Each of a floor robot's two spinning mops needs a carrier between its drive shaft and a microfibre pad of 139 mm, 100,000 a year, and the owner takes it off without tools. Take the pad's top face as datum: the pad is 4 mm thick with a 29 mm hole, and a raised binding covers it outside radius 61.5; the steel shaft ends in a hexagon, 8 mm across flats, from 7 down to 2 mm, under a seal sleeve at 8 mm. When the mop is lifted the robot's belly comes down to 3 mm, except in a 16.6 mm hole round the shaft; water drips down 42 mm from the axis, the pad presses on the floor with 3.5 N, and the drive gives 0.13 N m, or 0.4 at stall.

The belly leaves 3 mm, so the disc is a flat plate of 2 mm without ribs, 108 mm across, which stays inside the pad's binding. Only the hub rises higher. It is 13.5 mm wide and 7 mm high, and goes up into the belly's hole with 1 mm left under the seal.

The hub has a hexagon socket of 8.3 mm, loose enough to find by feel. A 6 x 2 mm magnet under it holds on to the steel shaft, so a pull takes the mop off and no catch can break.

Below the plate a boss of about 30 mm fits the pad's hole tightly and centres it. A ring of hook tape round the boss holds the pad and carries the torque. Eight slots between radius 35 and 48 mm let the dripping water through.

ABS is stiff enough for 3.5 N and doesn't mind water. The disc is injection moulded with a single gate under the hub, so it fills evenly and stays flat.

The model, in OpenSCAD:

```openscad
// Mop disc. Water drips through its slots onto the pad, which hook tape holds and the boss centres.
//
// Z is up from the floor: the pad's top face, the datum, lies at z = PAD_T = 3. PAD_T is that height, not the pad's thickness of 4.

$fn = 96;

DRAFT = 0.6;
CASE_TOP = 16;
SHAFT_HEX = 8;
SHAFT_HEAD = 5;
SHAFT_OUT = 15.5;
PAD_T = 3;
SPINDLE_Z = 41.5;
SOCKET_TOP = SPINDLE_Z - CASE_TOP - SHAFT_OUT;  // where the shafts' hexagons end
eps = 0.01;

// A slot with corners of radius r, open at both ends; it narrows downwards from z1 by the draft.
module slot(x0, x1, y0, y1, r, z0, z1) {
    hull()
        for (x = [x0 + r, x1 - r], y = [y0 + r, y1 - r])
            translate([x, y, z0 - eps])
                cylinder(h = z1 - z0 + 2 * eps,
                         r1 = r - (z1 - z0 + eps) * tan(DRAFT),
                         r2 = r + eps * tan(DRAFT));
}

// A hexagonal socket, open at the top; it narrows downwards from z1 by the draft.
module hex_socket(flats, z0, z1) {
    translate([0, 0, z0])
        cylinder(h = z1 - z0 + eps,
                 r1 = (flats / 2 - (z1 - z0) * tan(DRAFT)) / cos(30),
                 r2 = (flats / 2 + eps * tan(DRAFT)) / cos(30),
                 $fn = 6);
}

module body() {
    rotate_extrude($fn = 192)
        polygon(concat(
            [[0, 1.2], [14.8, 1.2], [15, PAD_T], [54, PAD_T]],
            [for (a = [0:5:90]) [53 + cos(a), PAD_T + 1 + sin(a)]],
            [[13, PAD_T + 2], [12.9, 3.2], [6.8, 3.2], [6.7, SOCKET_TOP], [0, SOCKET_TOP]]
        ));
}

difference() {
    body();
    for (i = [0:7])
        rotate([0, 0, i * 45])
            slot(35, 48, -9, 9, 4, PAD_T, PAD_T + 2);
    hex_socket(SHAFT_HEX + 0.3, SOCKET_TOP - SHAFT_HEAD, SOCKET_TOP);
    translate([0, 0, SOCKET_TOP - SHAFT_HEAD - 2])
        cylinder(h = SHAFT_HEAD + 2 + eps, d = 6.1);
}
```
